- Floor and end walls of a benchtop turbidity module; everything inside is fixed to it.
- Datum: middle of the underside; x to the rear, y to the far side.
- Cover: outside 290 x 180 x 203, 2 mm sheet. Its near side reaches down to z 0, its far side to z 55. M4 screws at x ±120, z 8.5 near and 63.5 far.
- Feet: M4 at (±127, ±73).
- Heat sink: M4 at x -5 and 65, y ±43.
- Circuit board: M3 at x -125 and -45, y -55 and 15.
- Front end: shell, M3 at y ±68, z 55 and 183.
- Rear end: 80 mm fan at y 0, z 45, holes on a 71.5 square; M12 sockets at y -52, z 63.5 and 88.5.
- Far side: M5 hose unions at x 78 and 102, z 36.
- Drain hose through the floor at (-31, 35), in a 12 mm grommet.
- Cooling air enters from below. Spills possible.

This part is mostly a pattern of holes on five faces, so it is cut flat by laser and folded: 2 mm steel, four bends, then powder-coated against spills.

The end walls rise to z 199.8, just under the cover, and carry shell, fan and sockets. The near lip is 17 high. The far one is 72, because the cover stops at 55 there and needs the same 17 of overlap; it also gives the hose unions their wall. Across the lips the base measures 175.2, which leaves 0.4 a side inside the cover for paint and bends.

M4 threads would find under three turns in 2 mm of sheet, so these screws go into clinch nuts. The laser cuts their holes with the rest, except the two in the near lip: their edges lie only 1.8 from the bend, and folding would pull them oval. The laser just marks these two, and they are drilled to 5.4 after folding. The board stands on clinch standoffs.

Six slots of 60 x 4 in the floor let air in, and sixteen of 28 x 4 in the rear wall let it out through the fan.

The model, in CadQuery:

```python
"""Haze base."""

import math
import cadquery as cq

CLEAR = {3: 3.4, 4: 4.5, 5: 5.3}
CLINCH_HOLE = {3: 4.2, 4: 5.4}
SHEET = 2
NEST = 0.4  # a side, for bends and paint, where one folded piece goes into another
FAN_HOLES = 71.5
FAN_DEEP = 25
M12_HOLE, GROMMET_HOLE = 12.2, 12
FITTING = 5
BOARD_EDGE = 5
SINK_L = 100
SINK_BOLTS = (43, 35)
FAN_RISE = 43
DUCT_L = 37
CELL_BOARD = (90, 80)
HAZE_BOARD_AT = (-85, -20)
HAZE_L, HAZE_W, HAZE_H, HAZE_LIP = 290, 180, 203, 17
HAZE_BOLTS = (-120, 120)
HAZE_SEAM = {-1: 0, 1: 55}  # where the cover ends; the far side is short, so that it clears the punch
HAZE_FEET = [(x, y) for x in (-127, 127) for y in (-73, 73)]
HAZE_BOSSES = [(y, z) for y in (-68, 68) for z in (55, 183)]
HAZE_SOCKETS, HAZE_FAN = [(-52, 88.5), (-52, 63.5)], (0, SHEET + FAN_RISE)
HAZE_UNIONS = [(102, 36), (78, 36)]  # the sample's inlet and outlet, on the far side
DRAIN_ANGLE = 150
DRAIN_R = 70
OPTICS_X = HAZE_L / 2 - SHEET - FAN_DEEP - DUCT_L - 1 - SINK_L / 2


def polar(radius, degrees):
    return radius * math.cos(math.radians(degrees)), radius * math.sin(math.radians(degrees))


def corners(a, b, about=(0, 0)):
    return [(about[0] + i * a, about[1] + j * b) for i in (-1, 1) for j in (-1, 1)]


def folded(plane, half_length, half_width, left, right, t):
    """A channel folded from sheet, with walls up to left and right; inside radii are one thickness."""
    w = half_width
    return (
        cq.Workplane(plane)
        .moveTo(-w, left)
        .lineTo(-w, 2 * t)
        .tangentArcPoint((2 * t - w, 0), relative=False)
        .lineTo(w - 2 * t, 0)
        .tangentArcPoint((w, 2 * t), relative=False)
        .lineTo(w, right)
        .lineTo(w - t, right)
        .lineTo(w - t, 2 * t)
        .tangentArcPoint((w - 2 * t, t), relative=False)
        .lineTo(2 * t - w, t)
        .tangentArcPoint((t - w, 2 * t), relative=False)
        .lineTo(t - w, left)
        .close()
        .extrude(half_length, both=True)
    )


def drilled(wall, points, diameter):
    """Cutters for holes through one sheet, from a workplane on one of its faces."""
    return wall.pushPoints(points).circle(diameter / 2).extrude(SHEET)


def board_holes(size):
    return corners(size[0] / 2 - BOARD_EDGE, size[1] / 2 - BOARD_EDGE)


def shifted(points, by):
    return [(a + by[0], b + by[1]) for a, b in points]


STANDOFF_HOLE = CLINCH_HOLE[3]
SINK_HOLES = corners(*SINK_BOLTS)

HAZE_SIDE = HAZE_W / 2 - SHEET - NEST
HAZE_COVER_BOLTS = {side: [(x, seam + HAZE_LIP / 2) for x in HAZE_BOLTS] for side, seam in HAZE_SEAM.items()}
HAZE_SINK_BOLTS = [(OPTICS_X + y, x) for x, y in SINK_HOLES]
HAZE_BOARD_BOLTS = shifted(board_holes(CELL_BOARD), HAZE_BOARD_AT)
DRAIN_AT = shifted([polar(DRAIN_R, DRAIN_ANGLE)], (OPTICS_X, 0))[0]

end, top, flat = HAZE_L / 2, HAZE_H - SHEET - 1.2, HAZE_SIDE - 2 * SHEET - 1
low = 2 * SHEET + 1

floor = cq.Workplane("XY")
near_end = cq.Workplane("YZ", origin=(-end, 0, 0))
far_end = cq.Workplane("YZ", origin=(end - SHEET, 0, 0))
near_side = cq.Workplane("XZ", origin=(0, SHEET - HAZE_SIDE, 0))
far_side = cq.Workplane("XZ", origin=(0, HAZE_SIDE, 0))

base = folded("XZ", flat, end, top, top, SHEET)
base = base.union(folded("YZ", end - low, HAZE_SIDE, HAZE_LIP, HAZE_SEAM[1] + HAZE_LIP, SHEET))
for side in (-1, 1):
    base = base.union(
        cq.Workplane("XY", origin=(side * (end - SHEET / 2), 0, low))
        .box(SHEET, 2 * HAZE_SIDE, top - low, centered=(True, True, False))
    )

base = (
    base
    .cut(drilled(near_side, HAZE_COVER_BOLTS[-1], CLINCH_HOLE[4]))
    .cut(drilled(far_side, HAZE_COVER_BOLTS[1], CLINCH_HOLE[4]))
    .cut(drilled(floor, HAZE_FEET + HAZE_SINK_BOLTS, CLINCH_HOLE[4]))
    .cut(drilled(floor, HAZE_BOARD_BOLTS, STANDOFF_HOLE))
    .cut(cq.Workplane("XY", origin=(-75, 50, 0)).rarray(60, 8, 1, 6).slot2D(60, 4).extrude(SHEET))
    .cut(drilled(near_end, HAZE_BOSSES, CLEAR[3]))
    .cut(
        cq.Workplane("YZ", origin=(end - SHEET, *HAZE_FAN))
        .rarray(32, 8, 2, 8).slot2D(28, 4).extrude(SHEET)
    )
    .cut(drilled(far_end, corners(FAN_HOLES / 2, FAN_HOLES / 2, HAZE_FAN), CLEAR[4]))
    .cut(drilled(far_end, HAZE_SOCKETS, M12_HOLE))
    .cut(drilled(far_side, HAZE_UNIONS, CLEAR[FITTING]))
    .cut(drilled(floor, [DRAIN_AT], GROMMET_HOLE))
)

result = base
```
